A fast worm flings oil about the top of a gearbox, close to the port through which the case breathes. This part keeps the oil out of the port and lets air in. Section across the worm, from the worm's axis; mm, sideways towards the port, and up.
- Worm: 57.5 across, 1,750 rpm.
- Port: 13.2 bore, axis 49 up, in a 26 boss whose face is 42.5 sideways. The wall behind is at about 48.
- Roof: about 60 up, sloping 1°, 8 thick, with two M5 threads 21 sideways, 50 apart along the worm and centred on the port.
- Along the worm there is room for 160.
- It goes in by hand through a 186 side opening.
- Warm oil mist, no load but splash.
- 1,500 a year.

Only splash acts on it, so 1 mm DC01 sheet is stiff enough, laser cut and bent twice. Oil mist protects it from rust.

A flat foot with two 5.5 mm holes lies under the roof. From it a web hangs 22 mm down, 33 mm from the worm's axis. That puts it 9 mm in front of the port's boss, and it reaches below the bore's lower edge. The thread passes well clear.

Below the web, a 14 mm lip slopes at 45° towards the wall and ends below the boss's face. Web and lip together stop any drop that the thread flings straight at the port. Oil runs down the lip and drips off below the port.

The shield is 80 mm long, about three times the boss's width, and air passes round both ends. Its outer corners are rounded to 3 mm, and it is tumbled, because it is fitted by hand through the side opening.

CAD program (build123d, mm):

```python
"""Vent shield. Screwed under the roof, it hangs between worm and vent; air passes round its ends and oil drips off its lip.

Drawn upside down: the origin lies on the roof's face, midway between the screws; Z points down and X towards the port."""

import math
from build123d import *

SHIELD_T, SHIELD_L, SHIELD_BEND_R, SHIELD_CORNER_R = 1, 80, 1, 3
SHIELD_FOOT, SHIELD_WEB, SHIELD_LIP = (-9, 12), 22, (14, 45)  # foot's ends from its screws, web's height, lip's length and angle
SHIELD_SCREWS = 50
SHIELD_HOLE_D = 5.5

(heel, knee), middle = SHIELD_FOOT, SHIELD_T / 2
lip = Vector(0, SHIELD_LIP[0]).rotate(Axis.Z, -SHIELD_LIP[1])
with BuildPart() as shield:
    with BuildLine(Plane.XZ) as section:
        FilletPolyline((heel, middle), (knee, middle), (knee, SHIELD_WEB), (knee + lip.X, SHIELD_WEB + lip.Y), radius=SHIELD_BEND_R + middle)
    with BuildSketch(Plane((heel, 0, middle), x_dir=(0, 1, 0), z_dir=(1, 0, 0))):
        Rectangle(SHIELD_L, SHIELD_T)
    sweep(path=section.wire())
    short = shield.edges().filter_by(lambda edge: math.isclose(edge.length, SHIELD_T)).sort_by(Axis.X)
    fillet(short[:2] + short[-2:], SHIELD_CORNER_R)
    with GridLocations(0, SHIELD_SCREWS, 1, 2):
        Hole(SHIELD_HOLE_D / 2)

result = shield.part
```
